This is the link between a welding robot's shoulder and elbow; 400 a year. Datum: shoulder axis and the common plane of both reducer faces; z runs to the elbow, x forward. The shoulder reducer has an 80 mm register, twelve M10 on 140 mm and a 10 mm pin; the elbow reducer, at z 680, a 60 mm register, twelve M8 on 106 mm and an 8 mm pin. Peak torques are 2,700 and 1,020 Nm.

A cable bundle of up to 36 mm runs along it, under cover, between M10-mounted holders for its 48 mm conduits at x 37, z 84 and x 33, z 606, 38 mm outboard. A hose-guide plate needs M8 at x −2 and 30, z 205 and 505, 118 mm outboard. Zeroing plugs, M6, sit at z 153 and 557, 8 mm inboard. Stop faces must meet 56 mm buffers: flanks 25° either side of z at the shoulder (153 mm radius), 28° at the elbow (123 mm radius). An optional range stop needs M8 at x ±42, z 180, 26 mm outboard.

A closed box is light and stiff, and its hollow can carry the cables. At this volume that means a sand casting, in A356 aluminium because the shoulder drive has to lift it. One core forms the hollow. It rests in the open pockets at both eyes, and the same pockets let the cables in and out and give access to the reducer screws.

The waist is about 140 mm wide and 88 mm deep with 9 mm walls. Even the full 2,700 Nm there gives only about 25 MPa. The eyes widen to 228 and 196 mm round the bolt circles, and each hub is 30 mm thick under its screw heads.

The stop blocks are cast on, wedge-shaped, so that their flanks meet the buffers. Four 8 mm holes drain the pockets. All seats face one of two opposite sides, so the mill needs only two set-ups.

The part in build123d (millimetres):

```python
"""Link arm. The origin is on the shoulder axis, 70 mm inboard of the reducer faces, which lie at y = -70; outboard is -y."""

import math
from bisect import bisect
from collections import namedtuple
from functools import cache
from itertools import accumulate
from build123d import *

X, Y, Z, ORIGIN = Vector(1, 0, 0), Vector(0, 1, 0), Vector(0, 0, 1), Vector(0, 0, 0)
ELBOW = Vector(0, 0, 680)
Reducer = namedtuple("Reducer", "out_d spigot flange_d steps case_ring out_ring pilot input_d")
MAIN_REDUCER = Reducer(176, 208, 244, (8, 25, 50, 80), (226, 12, 10), (140, 12, 10), 80, 40)
ELBOW_REDUCER = Reducer(132, 160, 190, (6, 20, 42, 68), (175, 12, 8), (106, 12, 8), 60, 36)
PILOT_H = 4
PITCH = {3: 0.5, 4: 0.7, 5: 0.8, 6: 1, 8: 1.25, 10: 1.5, 12: 1.75, 16: 2, 20: 2.5}
CLEAR = {3: 3.4, 4: 4.5, 5: 5.5, 6: 6.6, 8: 9, 10: 11, 16: 17, 20: 22}
DOWEL_L = {6: 16, 8: 20, 10: 24}
LEAD = (0.5, 45)
DRAFT = 0.035  # 2 degrees
LINK_FACE, LINK_MID, LINK_FLOOR, LINK_PAD, LINK_WALL = -70, -141, -100, -184, 9
LUG_FACE = -62
A2_GAUGE_R = 153
A3_GAUGE_R = 123
A2_STOP, A3_STOP, STOP_FACE = (165, 25), (136, 28), -66  # the link's stop blocks: reach, and the angle of each flank
LINK_ROWS = [(-114, -114, 114, -45, 43, 7), (12, -113, 113, -45, 43, 7), (90, -98, 98, -45, 43, 6), (180, -79, 79, -45, 43, 5), (300, -71, 71, -45, 43, 4),
             (450, -69, 69, -45, 43, 4), (555, -76, 76, -45, 43, 5), (630, -93, 93, -45, 43, 6), (672, -98, 98, -45, 43, 7), (778, -98, 98, -45, 43, 7)]
LINK_STEP, LINK_STEP_FACE, BLANK_SCREWS = [(-58, 130, 8), (58, 130, 8), (50, 236, 8), (-50, 236, 8)], -94, [(-42, 180), (42, 180)]  # two screws blank the holes for an optional range stop
CARRIER_SCREWS = [(x, z) for z in (205, 505) for x in (-2, 30)]
SWIVEL_POST_D = 22


def facing(at, way, x=None):
    """The plane through a point that looks along way."""
    return Plane(at, x_dir=x or (Y if abs(way.X) > 0.99 else X - way * way.X), z_dir=way)


def polar(r, angle, z=0):
    return Vector(r * math.cos(math.radians(angle)), r * math.sin(math.radians(angle)), z)


def leaning(r, angle, y):
    """A point r from a level axis, at an angle forward of upright."""
    return Vector(r * math.sin(math.radians(angle)), y, r * math.cos(math.radians(angle)))


def ring(at, way, pcd, count, start=None):
    """The points of a bolt circle."""
    start = 180 / count if start is None else start
    return [facing(at, way).from_local_coords(polar(pcd / 2, start + 360 * k / count)) for k in range(count)]


def moved_in(corners, inset):
    """Corners (u, v) or (u, v, radius) of the outline that runs inset inside the given one, counterclockwise."""
    points = [Vector(*c[:2]) for c in corners]
    hand = math.copysign(1, sum(a.cross(b).Z for a, b in zip(points, points[1:] + points[:1])))
    moved = []
    for before, point, after, corner in zip(points[-1:] + points, points, points[1:] + points[:1], corners):
        a, b = (point - before).normalized(), (after - point).normalized()
        radius = max(corner[2] - inset * hand * math.copysign(1, a.cross(b).Z), 1) if len(corner) > 2 else 0
        point += Z.cross(a + b) * (hand * inset / (1 + a.dot(b)))
        moved.append((point.X, point.Y, radius))
    return moved[::int(hand)]


def outline(corners, plane=Plane.XY, inset=0):
    """A sketch through corners, drawn inset inside them."""
    corners = moved_in(corners, inset)
    with BuildSketch() as sketch:
        Polygon(*[(u, v) for u, v, _ in corners], align=None)
        for u, v, radius in corners:
            if radius:
                fillet(sketch.vertices().sort_by_distance((u, v))[0], radius)
    return plane * sketch.sketch.face()


def spin(profile, at=ORIGIN, way=Z, mode=Mode.ADD):
    """Revolves a profile of (radius, height) corners about the line through at."""
    plane = facing(at, way)
    revolve(outline(profile, Plane(at, x_dir=plane.x_dir, z_dir=-plane.y_dir)), Axis(at, way), mode=mode)


def rod(d, start, end, at=ORIGIN, way=Z, bore=0, mode=Mode.ADD):
    spin([(bore / 2, start), (d / 2, start), (d / 2, end), (bore / 2, end)], at, way, mode)


def drafted(corners, plane, levels, mode=Mode.ADD):
    """An outline drawn through levels of (height, inset)."""
    loft([outline(corners, plane.offset(height), inset) for height, inset in levels], ruled=True, mode=mode)


def section(x, y0, y1, z0, z1, n):
    """A full oval across X, widest at z = 0, with draft to both sides; n: 2 an ellipse, 6 nearly square."""
    y, half, edges = (y0 + y1) / 2, (y1 - y0) / 2, []
    mid = 0 if z0 < 0 < z1 else (z0 + z1) / 2
    for high in (z1 - mid, z0 - mid):
        lean = min(1.5 * DRAFT * abs(high), 0.6 * half)
        turns = [k * math.pi / 400 for k in range(401)]
        rise = [abs(math.sin(t)) ** (2 / n) if 0 < k < 400 else 0 for k, t in enumerate(turns)]
        fine = [(y + (half - lean * r) * math.copysign(abs(math.cos(t)) ** (2 / n), math.cos(t)), mid + high * r) for t, r in zip(turns, rise)]
        run = [0, *accumulate(math.dist(a, b) for a, b in zip(fine, fine[1:]))]
        spots = [(bisect(run, s := run[-1] * k / 12) - 1, s) for k in range(1, 12)]
        points = [fine[0], *([a + (b - a) * (s - run[i]) / (run[i + 1] - run[i]) for a, b in zip(fine[i], fine[i + 1])] for i, s in spots), fine[-1]]
        ways = [Vector(0, -lean, way * high).normalized() * (run[-1] / 12) for way in (1, -1)]
        edges.append(Edge.make_spline([Vector(x, *p) for p in points], ways, parameters=list(range(13)), scale=False))
    return Wire(edges)


def eye(row, depth):
    """Rows that close an end as a barrel about the pull."""
    x, y0, y1, z0, z1, n = row
    return [(x + depth * (1 - math.sqrt(1 - f * f)), y0 * f, y1 * f, z0 * (1 - 1.3 * (1 - f) ** 4), z1 * (1 - 1.3 * (1 - f) ** 4), n)
            for f in (0.12, 0.2, 0.3, 0.4, 0.5, 0.6, 0.7, 0.8, 0.87, 0.93, 0.97, 0.99, 1)]


def even(rows, count):
    """Rows at even steps, on curves through the given ones."""
    steps = [math.hypot(b[0] - a[0], max(abs(v - u) for u, v in zip(a[1:5], b[1:5]))) for a, b in zip(rows, rows[1:])]
    rates = [[(v - u) / h for u, v in zip(a, b)] for a, b, h in zip(rows, rows[1:], steps)]
    slopes = [rates[0], *([2 * p * q / (p + q) if p * q > 0 else 0 for p, q in zip(a, b)] for a, b in zip(rates, rates[1:])), rates[-1]]
    out = []
    for i in range(count):
        s, k = i * sum(steps) / (count - 1), 0
        while k < len(steps) - 1 and s > steps[k]:
            s, k = s - steps[k], k + 1
        t, h = s / steps[k], steps[k]
        out.append([(1 + 2 * t) * (1 - t) ** 2 * a + t * (1 - t) ** 2 * h * p + t * t * (3 - 2 * t) * b + t * t * (t - 1) * h * q
                    for a, b, p, q in zip(rows[k], rows[k + 1], slopes[k], slopes[k + 1])])
    return out


def flowing(rows, plane=Plane.XY, wall=0, count=14):
    """A smooth solid along the plane's x through rows, or the room a wall inside it."""
    rows = even(rows, count)
    if wall:
        near = [(rows[max(k - 1, 0)], rows[min(k + 1, count - 1)]) for k in range(count)]
        rows = [(r[0], *(r[i] + wall * math.hypot(1, (b[i] - a[i]) / (b[0] - a[0])) * (1 if i % 2 else -1) for i in range(1, 5)), r[5]) for r, (a, b) in zip(rows, near)]
    return Solid.make_loft([plane * section(*r) for r in rows])


Cut = namedtuple("Cut", "kind name way spots d depth more lead pitch", defaults=[LEAD, None])


def faced(name, way, spots, d, stock=6, inside=0):
    """A round face, or a ring round what stands inside it."""
    return Cut("face", name, way, spots, d, stock, inside)


def bored(name, way, spots, d, depth, cored=0, lead=LEAD):
    """A seat with a lead-in chamfer."""
    return Cut("bore", name, way, spots, d, depth, cored, lead)


def drilled(name, way, spots, d, depth):
    return Cut("drill", name, way, spots, d, depth, None)


def reamed(name, way, spots, d, depth):
    return Cut("ream", name, way, spots, d, depth, depth + 1.5)


def tapped(name, way, spots, d, depth, drill=None, pitch=None):
    return Cut("tap", name, way, spots, d, depth, drill or depth + 2 * PITCH[d], pitch=pitch or PITCH[d])


def cutter(cut):
    """What one feature takes away, about its spot."""
    r = cut.d / 2
    with BuildPart() as part:
        if cut.kind == "face":
            rod(cut.d, 0, cut.depth, way=cut.way, bore=cut.more)
        elif cut.kind == "bore":
            width, angle = cut.lead
            spin([(0, -cut.depth), (r, -cut.depth), (r, -width / math.tan(math.radians(angle))), (r + width, 0), (0, 0)], way=cut.way)
        elif cut.kind == "cone":
            spin([(0, -r), (r, 0), (0, 0)], way=cut.way)
        elif cut.kind == "drill":
            rod(cut.d, -cut.depth, 1, way=cut.way)
        elif cut.kind == "slot":
            with BuildSketch(facing(cut.more / 2, cut.way, cut.more.normalized())):
                SlotCenterToCenter(cut.more.length, cut.d)
            extrude(amount=-cut.depth)
        else:
            core = round(cut.d - (cut.pitch - 0.01 if cut.kind == "tap" else 0.2 if cut.d <= 13 else 0.5), 1) / 2
            spin([(0, -cut.more), (core, -cut.more), (core, -cut.depth), (r, -cut.depth), (r, 1), (0, 1)], way=cut.way)
    return part.part.solid()


def machine(cuts):
    for cut in cuts:
        tool = cutter(cut)
        add([tool.moved(Location(spot)) for spot in cut.spots], mode=Mode.SUBTRACT, clean=False)


def dowel(name, way, at, reducer):
    """The hole for the pin between two of a reducer's output screws."""
    pcd, _, d = reducer.out_ring
    return reamed(name, way, ring(at, way, pcd, 1, 0), d, DOWEL_L[d] / 2)


SIDE = Plane.XZ  # sketches seen from the robot's right: u forward, v up, heights toward -y
UPRIGHT = Plane(ORIGIN, x_dir=Z, z_dir=Y)  # rows that rise along z and are pulled along y
LINK_PLANE = UPRIGHT.offset(LINK_MID)
LINK_EYES = [("A2", ORIGIN, MAIN_REDUCER, 84), ("A3", ELBOW, ELBOW_REDUCER, 66)]
LINK_LUGS = [Vector(0, LUG_FACE, A2_GAUGE_R), ELBOW + Vector(0, LUG_FACE, -A3_GAUGE_R)]
LINK_CLAMPS = [Vector(37, LINK_FLOOR - 8, 84), ELBOW + Vector(33, LINK_FLOOR - 8, -74)]
LINK_BLANKS = [Vector(x, LINK_STEP_FACE - 2, z) for x, z in BLANK_SCREWS]
LINK_CUTS = [
    *(cut for axis, at, reducer, r in LINK_EYES for cut in (
        faced(f"{axis} hub", Y, [at + Y * LINK_FACE], 2 * r + 36),
        bored(f"{axis} pilot", Y, [at + Y * LINK_FACE], reducer.pilot, PILOT_H + 1),
        drilled(f"{axis} screws", Y, ring(at + Y * LINK_FACE, Y, *reducer.out_ring[:2]), CLEAR[reducer.out_ring[2]], 34),
        dowel(f"{axis} dowel", Y, at + Y * LINK_FACE, reducer),
        faced(f"{axis} screw seat", -Y, [at + Y * LINK_FLOOR], 2 * r - 6))),
    faced("lugs", Y, LINK_LUGS, 36),
    tapped("notch plugs", Y, LINK_LUGS, 6, 10),
    faced("blank screw seats", Y, LINK_BLANKS, 18),
    tapped("blank screws", Y, LINK_BLANKS, 8, 16),
    faced("clamp seats", -Y, LINK_CLAMPS, SWIVEL_POST_D),
    tapped("clamps", -Y, LINK_CLAMPS, 10, 22, 25),
    faced("carrier pads", -Y, [Vector(x, LINK_PAD - 4, z) for x, z in CARRIER_SCREWS], 30),
    tapped("carrier screws", -Y, [Vector(x, LINK_PAD - 4, z) for x, z in CARRIER_SCREWS], 8, 17)]
LINK_DRAINS = [drilled("drains", Y, [Vector(x, STOP_FACE, z) for x in (-22, 22) for z in (116, ELBOW.Z - 110)], 8, 48)]  # from the open pockets, through the stop blocks


@cache
def link_skin():
    with BuildPart() as part:
        add(flowing(eye(LINK_ROWS[0], 114) + LINK_ROWS[1:-1] + eye(LINK_ROWS[-1], -98)[::-1], LINK_PLANE, count=40))
        for _, at, _, r in LINK_EYES:
            spin([(0, -125), (r + 20, -125), (r + 16, -96), (r + 10, LINK_FACE + 3), (0, LINK_FACE + 3)], at, Y)
        for at, way, (reach, angle) in ((ORIGIN, 1, A2_STOP), (ELBOW, -1, A3_STOP)):
            corner = leaning(reach, angle, 0)
            drafted([(0, at.Z), *((side * corner.X, at.Z + way * corner.Z, 3) for side in (1, -1))], SIDE, [(-STOP_FACE, 0), (10 - LINK_FLOOR, -1.2)])
        drafted(LINK_STEP, SIDE, [(-LINK_STEP_FACE, 3), (9 - LINK_STEP_FACE, -3)])
        for lug in LINK_LUGS:
            spin([(0, -42), (24, -42), (16, -26, 10), (15, 3), (0, 3)], lug, Y)
        for x, z in CARRIER_SCREWS:
            spin([(0, -6), (15, -6), (12, 6), (0, 6)], Vector(x, LINK_PAD, z), -Y)
    return part.part


def link_pockets(levels):
    """The two drop-shaped pockets by which the harness enters and leaves."""
    for (_, at, _, r), way, reach in zip(LINK_EYES, (1, -1), (150, 140)):
        faces = []
        for y, inset in levels:
            with BuildSketch(Plane(at + Y * y, x_dir=Z * way, z_dir=-Y)) as drop:
                add(belt_shape(r - inset, 32 - inset, reach - 32))
            faces.append(drop.sketch.face())
        loft(faces, ruled=True)


def belt_shape(r0, r1, centres):
    """The outline round two circles on the x axis."""
    angle = math.degrees(math.acos((r0 - r1) / centres))
    a, b, c, d = polar(r0, angle), polar(r0, -angle), X * centres + polar(r1, -angle), X * centres + polar(r1, angle)
    return Face(Wire([Edge.make_three_point_arc(a, X * -r0, b), Edge.make_line(b, c), Edge.make_three_point_arc(c, X * (centres + r1), d), Edge.make_line(d, a)]))


@cache
def link_rooms():
    with BuildPart() as part:
        add(flowing([(108, -94, 94, -45, 43, 6), *LINK_ROWS[3:7], (592, -84, 84, -45, 43, 5.5)], LINK_PLANE, wall=LINK_WALL))
        link_pockets([(LINK_FLOOR - 10, 0), (-195, -3)])
        for _, at, _, r in LINK_EYES:
            spin([(0, 3), (r - 3, 3), (r - 1, 12), (0, 12)], at + Y * LINK_FLOOR, -Y)
    return [part.part]


skin = link_skin()
rooms = link_rooms()
cuts = LINK_DRAINS + LINK_CUTS

with BuildPart() as part:
    add(skin, clean=False)
    for room in rooms:
        add(room, mode=Mode.SUBTRACT, clean=False)
    machine(cuts)

result = part.part
```
